Low on the right face of a wafer stage's beam, a shelf is needed for the cable loop that follows the moving head; 20 a year. Measured from that face's near lower corner (x out from the face, y back along the beam, z up), the beam has M4 threads at y 53, 128 and 203, z 28, and the loop's lower run lies at z 13 from y 50 to a clamp with M3 screws at y 183, x 19 and 79, while an earth lead takes an M4 screw at x 16, y 205. The cables weigh less than 5 N, wafers pass just under the beam so nothing may hang below z 0, the stage's length leaves 190 mm beside the beam, and the clean room rules out coatings that rub off.

This is a light shelf that hangs from one side. A single bend in stainless steel 304 sheet makes it, and passivated bare metal has no coating for the cables to rub off.

The floor reaches 95 mm out and is 190 mm long. The fixing wall, 26 mm high, turns upwards: turned down from a floor at z 13, it would end at z -13, in the path of the wafers. As drawn, the underside is at z 10. The outer edge stays open, so the wall's screws are easy to reach.

It needs no stiffening lip. All 5 N at the outer edge would bend the floor by 5 x 92³ / (3 x 193,000 x 445) = 0.015 mm.

The sheet is 3.04 mm thick so that it can be tapped for the clamp's M3 screws and the M4 earth screw, with no nuts underneath. The fixing holes are 18 mm above the underside, well clear of the bend.

CAD program (CadQuery, mm):

```python
"""Y tray, from its far lower corner against the beam, which is at x 0, y 223, z 10 in the brief.
Here x runs along the beam towards its near end, y out from its face and z up."""

import cadquery as cq

BOTH = (-1, 1)

METRIC = {3: (0.5, 3.4, 6.2, 5.5, 2.5), 4: (0.7, 4.5, 8.2, 7, 3), 5: (0.8, 5.5, 10, 8.5, 4),
          6: (1, 6.6, 11, 10, 5), 8: (1.25, 9, 14, 13, 6)}
SHEET = 3.04
BEAM_X = 490
BEAM_T = 70
BEAM_BACK = BEAM_X + BEAM_T
Y_TRAY_L = 190
Y_TRAY_W = 95
Y_TRAY_H = 26
Y_TRAY_HOLES = [(x, 18) for x in (20, 95, 170)]
EARTH = (22, 33)
CLAMP_HOLES = [(0, s * 30) for s in BOTH]
Y_LOOP_X = 609
CLAMP = (Y_TRAY_L - 150, Y_LOOP_X - BEAM_BACK)


def on_tray(points):
    """Points of the clamp, which sits half a turn round on the tray's floor."""
    return [(CLAMP[0] - x, CLAMP[1] - y) for x, y in points]


def floor_holes(points, d):
    return cq.Workplane("XY").pushPoints(points).circle(d / 2).extrude(SHEET)


# Sheet folded to an L along x, with an inner radius of one thickness
tray = (
    cq.Workplane("YZ")
    .moveTo(Y_TRAY_W, 0)
    .lineTo(2 * SHEET, 0)
    .tangentArcPoint((0, 2 * SHEET), relative=False)
    .lineTo(0, Y_TRAY_H)
    .lineTo(SHEET, Y_TRAY_H)
    .lineTo(SHEET, 2 * SHEET)
    .tangentArcPoint((2 * SHEET, SHEET), relative=False)
    .lineTo(Y_TRAY_W, SHEET)
    .close()
    .extrude(Y_TRAY_L)
)

screw_holes = (
    cq.Workplane("XZ")
    .pushPoints(Y_TRAY_HOLES)
    .circle(METRIC[4][1] / 2)
    .extrude(-SHEET)
)

result = (
    tray.cut(screw_holes)
    .cut(floor_holes(on_tray(CLAMP_HOLES), 3))
    .cut(floor_holes(on_tray([EARTH]), 4))
)
```
